- What it does: copies the large part-toothed wheel beside each needle of a baler's knotter, in 1:16. It turns with its shaft and drives nothing.
- Datum: the shaft's axis, at the needle's middle plane.
- Shaft: 2.0 mm steel, knurled.
- Two identical wheels share the shaft, facing the same way, between bearing faces 22.0 mm apart. Their needles are 10.8 mm apart, each 5.6 mm from its nearer bearing. The wheels must keep each other in place along the shaft.
- The needle is 2.5 mm thick. Its tip comes to 3.8 mm from the shaft's axis.
- A knotter frame 2.4 mm thick stands in the needle's plane. Its hooks, 5.2 mm wide, come to 10.4 mm from the axis.
- Runs unoiled, indoors.
- 20,000 a year, two to a model.

With no working load and 20,000 a year, this is a moulding: acetal, coloured green, so it needs no paint and rubs dry on the bearing faces.

The wheel is 18 mm across, which leaves 1.4 mm to the knotter's hooks. It sits to one side of the needle, and its toothed face is 1.7 mm from the needle's plane, 0.45 mm clear of the needle. A 1.2 mm web with a raised rim keeps the section even. Eleven round teeth, 0.6 mm high, cover a third of the rim.

The hub does the locating. It is 10.8 mm long, 5.4 mm to each side, so two hubs fill 21.6 of the 22.0 mm between the bearings. No spacers are needed. At 4.4 mm across it clears the needle's tip by about 1.5 mm.

A tight bore over the whole length would be hard to press on. It grips at 1.95 mm for 3.7 mm under the wheel, and opens to 2.1 mm at the far mouth.

The model, in FreeCAD:

```python
"""Cam gear. Drawn about its needle's plane; the hubs of the two fill the shaft between its bearings."""

import FreeCAD as App
import Part
from FreeCAD import Vector
from math import cos, radians, sin, tan

DRAFT = 1
KNOTTER_Y = 5.4
KNOTTER_SEAT = 1.95
CAM_D, CAM_Y = 18, (1.7, 4.3)  # beside its needle

r, (face, back) = CAM_D / 2, CAM_Y


def level(z):
    return Vector(0, 0, z)


web = Part.makeCylinder(r, 1.2, level(back - 1.2))
rim = Part.makeCylinder(r, back - face - 1.8, level(face + 0.6)).cut(
    Part.makeCylinder(r - 1.3, back - face - 1.8, level(face + 0.6))
)
boss = Part.makeCylinder(5.4 / 2, back - face - 1.8, level(face + 0.6))
teeth = []
for i in range(11):
    a = radians(-150 + 12 * i)
    center = Vector((r - 0.65) * cos(a), (r - 0.65) * sin(a), face)
    teeth.append(Part.makeCylinder(1.1 / 2, 0.6, center))

# the long hub narrows toward its end by the draft
hub_r = 4.4 / 2
hub_end_r = hub_r - (back + KNOTTER_Y) * tan(radians(DRAFT))
long_hub = Part.makeCone(hub_end_r, hub_r, back + KNOTTER_Y, level(-KNOTTER_Y))
short_hub = Part.makeCylinder(hub_r, KNOTTER_Y - back, level(back))

bore = Part.makeCylinder(KNOTTER_SEAT / 2, 2 * KNOTTER_Y, level(-KNOTTER_Y))
relief_r = (KNOTTER_SEAT + 0.15) / 2
relief_end_r = relief_r - (face + KNOTTER_Y) * tan(radians(0.55))
relief = Part.makeCone(relief_r, relief_end_r, face + KNOTTER_Y, level(-KNOTTER_Y))

result = (
    web.multiFuse([rim, boss, long_hub, short_hub] + teeth)
    .cut(bore)
    .cut(relief)  # it grips under the cam only
    .removeSplitter()
)
Part.show(result)
```
